The meter box of a diesel generator set needs a support inside for two bundles of light control wires, so that they don't hang from the instruments' terminals.

- It spans the box between two flat end walls of 1.5 mm sheet steel. Their inside faces are 414 mm apart.
- Measure from the left wall's inside face, the front panel's outer face and the underside of the floor. The support's centre line runs 110 mm behind the front and 120 mm above the underside.
- Cable ties go round it at 127, 157, 232, 292 and 337 mm from the left wall. One bundle lies on top, the other underneath.
- The instruments' terminals reach 65 mm behind the front.
- A hood slides down against the outside of both end walls, so the support may not stand out there.
- Allow for a 20 N hand pull at mid-span while a tie is tightened.
- The box stands outdoors under a roof, in dust and air up to 40 °C.
- We need 80 a year.

Five cable ties and a light pull need only a straight round bar. I saw it from 6 mm mild steel rod, S235. Ties can close round it anywhere, so it needs no holes or notches, and a bundle can shift a little along it during wiring.

The length is 414 mm, the full distance between the walls. The ends butt against the inside faces and are welded there. Screws through the walls would put their heads in the hood's way. Mild steel welds readily to the sheet, and the rod is painted after welding, which also covers the joints.

I count the thin walls as giving no help against bending. A 20 N pull at mid-span then makes 20 x 414 / 4 = 2,070 N mm. A 6 mm rod has a section modulus of 21.2 mm³, so it sees 98 MPa, well under the steel's 235 MPa yield. By the same sum a 4 mm rod would reach about 330 MPa, past yield.

The model, in OpenSCAD:

```openscad
// Tie rod. x = 0 is midway between the end walls, the front panel's outer face
// is at y = -1370, and the underside of the floor is at z = 815.

$fn = 96;

TIE_ROD_D = 6;
METER_HALF = 210;
METER_Y = [-1380, -1088];

METER_T = 1.5;
METER_EAVES = 10;  // the hood lies on the tray's front and back and overhangs both
METER_FACE = METER_Y[0] + METER_EAVES;
TRAY_HALF = METER_HALF - METER_T;
TIE_ROD = [METER_FACE + 110, 935];  // y, z

module rod() {
    translate([0, TIE_ROD[0], TIE_ROD[1]])
        rotate([0, 90, 0])
            cylinder(d = TIE_ROD_D, h = 2 * TRAY_HALF - 2 * METER_T, center = true);
}

rod();
```
